A small housing is wanted for the sensors that watch behind a ward robot. It sits at the neck. Distances are from the robot's vertical axis, heights from the top of the neck plate.

The plate is 3 mm thick. Its tongue is 68.6 mm wide, ends at 180 mm and has two holes for 4.2 mm tapping screws from below, at 166 mm and 24 mm either side. In front stands a round ring, 276 mm across and 22 mm high.

It carries:
- an ultrasonic ranger looking straight back, 62 x 22 x 10 mm, with two 16 mm eyes 26 mm apart and M3 screws 54 mm apart, centred at height 4;
- two barrel sensors, 14 mm across and 16 mm long, at 190 mm, looking out to each side and 35° down.

A floor sensor, 28 x 16 x 6 mm, lies across the top of the tongue at 170 mm and looks down through it. The leads come through the ring at height 8 and are already in place when the housing goes on. The sensors weigh 20 g. Ten a year.

The housing has to go on from above over leads that are already there, so it is a box with an open underside. Ten a year suits printing. In PETG it is printed on its roof, with the open side up.

It is 76 mm wide and ends 212 mm from the axis. The sides reach down past the plate's edges with 0.5 mm of play and hide them. The front is cut to a 138.5 mm radius, 0.5 mm clear of the ring, and the roof ends 1 mm below the ring's top. Walls and roof are 3.2 mm.

A 12 mm slot in the front wall is open below and lets the leads in. The back has two 16.6 mm windows and two 3.4 mm screw holes for the ranger. Each side has a 14.3 mm bore, tilted 35° down, in which a barrel sensor is bonded. Two blocks behind the front wall give the tapping screws 15 mm of depth.

The part in OpenSCAD (millimetres):

```openscad
// Rear pod.

$fn = 96;

PLATE = 3;
CLEAR_3 = 3.4;    // clearance hole
PILOT_4_2 = 3.3;  // hole for tapping screws
CAP_TOP = 778;
WALL = 3.2;
NECK_Z = CAP_TOP + PLATE;
NECK_R = 138;
NECK_FN = 720;
TAIL_X = 212;
TAIL_HALF = 38;
TAIL_LOW = 764;
TAIL_TOP = 802;
TAIL_RANGER_Z = 785;
TAIL_SCREWS = [[166, -24], [166, 24]];
POD_WAY_Z = 789;
POD_NOTCH = 12;
SIDE_SENSOR = [14, 16];      // diameter and length
SIDE_SENSOR_DIP = 35;        // below level
TAIL_SIDE_AT = [190, 782];   // x and z in the pod's sides
RANGER_PITCH = 54;
RANGER_EYES = 26;

// A hole that goes down from the origin.
module drill(d, depth) {
    translate([0, 0, -depth])
        cylinder(d = d, h = depth + 1);
}

module shell() {
    difference() {
        rotate([90, 0, 0])
            linear_extrude(2 * TAIL_HALF, center = true)
                polygon([
                    [TAIL_X, TAIL_LOW + 8 - NECK_Z],
                    [TAIL_X, TAIL_TOP - NECK_Z],
                    [120, TAIL_TOP - NECK_Z],
                    [120, CAP_TOP - NECK_Z],
                    [165, TAIL_LOW - NECK_Z]
                ]);
        translate([0, 0, TAIL_TOP - NECK_Z - WALL - 60])
            linear_extrude(60)
                offset(r = 2) offset(delta = -2)
                    translate([0, -(TAIL_HALF - WALL)])
                        square([TAIL_X - WALL, 2 * (TAIL_HALF - WALL)]);
    }
}

// The wall round the neck ring, and the blocks for the screws.
module back_wall() {
    linear_extrude(TAIL_TOP - NECK_Z - 1) {
        intersection() {
            circle(NECK_R + 0.5 + WALL, $fn = NECK_FN);
            translate([0, -(TAIL_HALF - WALL / 2)])
                square([TAIL_X, 2 * TAIL_HALF - WALL]);
        }
        for (p = TAIL_SCREWS)
            translate([p.x, p.y + 3 * sign(p.y)])
                square([12, 18], center = true);
    }
}

// Fits the pod round the neck ring, with holes for its screws and a way for its leads.
module pod_back() {
    cylinder(r = NECK_R + 0.5, h = 200, center = true, $fn = NECK_FN);
    for (p = TAIL_SCREWS)
        translate([p.x, p.y, 0])
            rotate([180, 0, 0])
                drill(PILOT_4_2, 15);
    hull()
        for (side = [-1, 1])
            translate([NECK_R, 0, side * (POD_WAY_Z - NECK_Z)])
                rotate([0, 90, 0])
                    cylinder(d = POD_NOTCH, h = 8);
}

module window_pair(pitch, d) {
    for (side = [-1, 1])
        translate([TAIL_X, side * pitch / 2, TAIL_RANGER_Z - NECK_Z])
            rotate([0, 90, 0])
                drill(d, WALL + 1);
}

module sensor_windows() {
    window_pair(RANGER_PITCH, CLEAR_3);
    window_pair(RANGER_EYES, 16 + 0.6);
}

// The side sensors are bonded in.
module side_windows() {
    for (side = [-1, 1])
        translate([TAIL_SIDE_AT[0], side * TAIL_HALF, TAIL_SIDE_AT[1] - NECK_Z])
            rotate([-side * (90 + SIDE_SENSOR_DIP), 0, 0])
                translate([0, 0, 2 + 4])
                    drill(SIDE_SENSOR[0] + 0.3, SIDE_SENSOR[1] + 1);
}

difference() {
    union() {
        shell();
        back_wall();
    }
    pod_back();
    sensor_windows();
    side_windows();
}
```
